Sheet shells are pushed lengthwise over a round steel mandrel, 140 mm in diameter, and can scuff its upper front flank. Protect the stretch from 415 to 840 mm from the free end of the mandrel's tube with a lasting skin. At 415 mm it meets the edge of a removable patch 4 mm thick. A holder 50 mm wide is welded along the crest, and its weld at the foot must stay free. Twenty mandrels are built a year.

A skin on a round tube needs no strength of its own, because the tube backs it everywhere. It needs the right curve, and enough thickness to wear and to weld.

It is a strip of S235, 2 mm thick and 425 mm long, cut by laser and bent in small steps on a press brake to an inside radius of 70 mm, so that it lies on the tube. Plate rolls would leave so narrow a strip flat at its edges. At 2 mm it bends easily. It also stays below the 4 mm patch beside it.

Around the tube it runs from 28° to 64° above the horizontal, an arc of about 44 mm. The upper edge then ends nearly 6 mm from the holder's side, which leaves the holder's weld free. The strip has no holes; it is welded to the tube along its edges, so no screw head can catch a shell.

The model, in CadQuery:

```python
"""Mandrel shield.

The origin is on the outer face, at the lower edge's end beside the patch, 415 mm from the free end of the tube.
Y runs along the tube, away from its free end; Z points to the tube's axis. In SHIELD_X the free end lies at -1360.
"""

import cadquery as cq

MANDREL_D = 140
SHIELD_X = (-945, -520)
SHIELD_T = 2
SHIELD_ARC = (28, 64)


def span(ends):
    return ends[1] - ends[0]


def shell(length, t):
    """A strip curved to lie on the mandrel's tube, from its lower edge along Y."""
    axis_z = MANDREL_D / 2 + t
    return (
        cq.Workplane("YZ")
        .rect(length, t, centered=False)
        .revolve(span(SHIELD_ARC), (0, axis_z, 0), (-1, axis_z, 0))
    )


result = shell(span(SHIELD_X), SHIELD_T)
```
